A laboratory bath has a loose lid, and this part is the face with which it closes on the steel deck. Datum: midway between the lid's two screws, at deck level; x forward.

- The tank's opening in the deck reaches forward to x 88 mm and sideways to y ±92 mm.
- At the rear, a plate that stands 2.5 mm above the deck ends at x -87 mm. The lid's insulating slab must lie on this plate and on the part at once.
- That slab covers x -105 to 118 mm, y ±125 mm.
- Two spacers of 6 mm diameter pass through at y ±55 mm; vapour must not follow them.
- Only the lid's weight presses the joint.
- Vapour and drips of water, glycol, alcohol and silicone oil, -30 to 180 °C.
- Yearly need: 2,500.

The joint has hardly any force on it, so I make it a wide, flat face instead of a lip. The sheet is 201 x 244 mm and overlaps the deck by 27 mm in front of the opening and 30 mm at each side.

Its thickness is fixed by the plate at the rear. At 2.5 mm its top is level with the plate, so the slab lies on both; a thicker sheet would lift the slab off the plate. The rear edge stops 1 mm short of the plate, and the others stay 3 mm inside the slab.

FKM resists these liquids and stands 180 °C. It stiffens below about -20 °C, so the closing of a very cold bath needs a test.

The holes are 5.5 mm, 0.5 mm under the spacers, so the rubber grips them. At 6 mm, the size of the spacers, it would not, and a cut that comes out a few tenths wide would let vapour past. A steel-rule die cuts outline and holes in one stroke.

CAD program (CadQuery, mm):

```python
"""Lid liner. The brief's datum lies at (311, 0, 500) here; the axes run the same way."""

import cadquery as cq

DECK_Z = 500
LID_X = (205, 430)
LID_W = 252
LID_R = 22
SEAL_T = 2.5
HANDLE_X = 311
HANDLE_SCREWS = [(HANDLE_X, y) for y in (-55, 55)]
PLATE_X = (14, 224)

rear, front = PLATE_X[1] + 1, LID_X[1] - 4

result = (
    cq.Workplane("XY", origin=(0, 0, DECK_Z))
    .center((rear + front) / 2, 0)
    .rect(front - rear, LID_W - 8)
    .extrude(SEAL_T)
    .edges("|Z")
    .fillet(LID_R - 4)
    .cut(
        cq.Workplane("XY", origin=(0, 0, DECK_Z))
        .pushPoints(HANDLE_SCREWS)
        .circle(5.5 / 2)  # grips the 6 mm spacers
        .extrude(SEAL_T)
    )
)
```
